- Duct round a small boat's propeller. It joins the motor to the boat and carries a tail fairing.
- Datum: the front lip's plane and the shaft axis; distances run aft.
- Propeller: 76 mm diameter, its 40 mm hub ending at 32 mm.
- Motor carrier: four feet at 90°, 8 mm wide, reaching 44 mm radius, from 0.5 to 11 mm. It must come out forward. Radial M3 screws at 5.5 mm hold three feet; the foot on the strut's side has none.
- Strut: a flat plate 52 mm from the axis, with four M3 screws on a 19 mm square centred at 24 mm.
- Tail fairing: 40 mm diameter, seated at 45 mm, two 2.9 mm screws 10 mm either side of the axis, driven from the front.
- 35 N of thrust, salt water, strong sun.
- 200 a year.

200 a year doesn't repay a mould for a shape with side pockets and cross holes, so I print it in ASA, which stands sunlight. It prints standing on its trailing edge. The strut's pad runs right down to that edge, and the vanes and tail hub start there too, so all of them grow from the bed.

The bore is 78 mm, 1 mm clear of the blade tips, and curves out to 87 mm at the lip. Outside it is 97 mm. Four vanes, 2.4 mm thick, hold a cup whose 4 mm floor takes the fairing's screws. The cup's open front edge lies 1 mm behind the propeller hub.

The feet slide into four pockets, open to the front, with 0.2 mm of play each side. Three have counterbored screw holes. Thrust acts 52 mm from the pad: 35 × 52 / 19 = 96 N, shared by two screws. Each threads into a melted-in insert, in a hole 8 mm deep.

CAD program (build123d, mm):

```python
"""Nozzle. The origin is on the shaft axis in the lip's plane; z runs forward, so distances aft are negative. The strut's pad faces +y."""

from build123d import *

SIDES = (-1, 1)  # either side of a middle
UP = (0, 0, 1)  # up as printed, forward on the boat
STARBOARD = (0, -1, 0)  # here from the strut's pad toward the shaft
CLEAR = {3: 3.4, 4: 4.5, 5: 5.5, 6: 6.6, 8: 9}  # ISO 273 clearance holes
NOZZLE_L, NOZZLE_R, NOZZLE_WAIST, DUCT_R, LIP_R = 45, 48.5, 46.5, 39, 43.5
PAD_Y, PAD_Z, PAD_W, PAD_PITCH = 52, -24, 28, 19
HUB_R = 20
HUB_IN = 17
FOOT_R = 44
FOOT_W = 8
FOOT_L = 11
FOOT_SCREW_Z = -5.5
FOOT_PLAY = 0.2
BELL_SCREW_R = 10
TAIL_HUB_Z = -33
TAIL_WEB = 4
VANE_T = 2.4
VANE_L = 11
INSERT_D = 4
INSERT_L = 6


def rod(d, start, way, length):
    """A round bar, or the hole that it leaves."""
    return Solid.make_cylinder(d / 2, length, Plane(start, z_dir=way))


def corners(x, y):
    return [(i * x, j * y) for i in SIDES for j in SIDES]


PAD_HOLES = [(x, PAD_Z + z) for x, z in corners(PAD_PITCH / 2, PAD_PITCH / 2)]
QUARTERS = (0, 90, 180, 270)
SCREWED_ARMS = (0, 180, 270)  # the foot on the strut's side only lies in its pocket, so the motor comes out with the strut on

end = -NOZZLE_L
with BuildPart() as nozzle:
    with BuildSketch(Plane.XZ):
        with BuildLine():
            Polyline((LIP_R, 0), (NOZZLE_R - 2, 0))
            RadiusArc((NOZZLE_R - 2, 0), (NOZZLE_R, -2), 2)
            Polyline((NOZZLE_R, -2), (NOZZLE_R, -11), (NOZZLE_WAIST, -19), (NOZZLE_WAIST, end + 4), (NOZZLE_WAIST - 1, end), (DUCT_R + 3, end))
            TangentArc((DUCT_R, end + 14), (DUCT_R + 3, end), tangent=(0, -1))
            Line((DUCT_R, end + 14), (DUCT_R, -FOOT_L))
            TangentArc((DUCT_R, -FOOT_L), (LIP_R, 0), tangent=(0, 1))
        make_face()
    revolve(axis=Axis.Z)
    with BuildSketch(Plane.XZ.offset(-PAD_Y)):  # mounting pad
        with Locations((0, (end + PAD_Z + PAD_W / 2) / 2)):
            RectangleRounded(PAD_W, PAD_Z + PAD_W / 2 - end, 1)
    extrude(amount=PAD_Y - DUCT_R - 3)
    with BuildSketch(Plane.XY.offset(end)):  # vanes and the tail's hub
        for turn in (45, 135):
            Rectangle(2 * DUCT_R + 8, VANE_T, rotation=turn)
    extrude(amount=VANE_L)
    add(rod(2 * HUB_R, (0, 0, end), UP, TAIL_HUB_Z - end))
    add(rod(2 * HUB_IN, (0, 0, end + TAIL_WEB), UP, NOZZLE_L), mode=Mode.SUBTRACT)
    for x in (-BELL_SCREW_R, BELL_SCREW_R):
        add(rod(CLEAR[3], (x, 0, end), UP, TAIL_WEB), mode=Mode.SUBTRACT)
    for turn in QUARTERS:  # a pocket for each arm
        with Locations(Rot(0, 0, turn) * Pos(DUCT_R - 2, 0, -FOOT_L)):
            Box(FOOT_R + FOOT_PLAY - DUCT_R + 2, FOOT_W + 2 * FOOT_PLAY, FOOT_L + 1, align=(Align.MIN, Align.CENTER, Align.MIN), mode=Mode.SUBTRACT)
    for turn in SCREWED_ARMS:
        with Locations(Rot(0, 0, turn) * Pos(NOZZLE_R, 0, FOOT_SCREW_Z) * Rot(0, 90, 0)):
            CounterBoreHole(CLEAR[3] / 2, 3.2, 1.5, 6)
    for x, z in PAD_HOLES:
        add(rod(INSERT_D, (x, PAD_Y, z), STARBOARD, INSERT_L + 2), mode=Mode.SUBTRACT)

result = nozzle.part
```
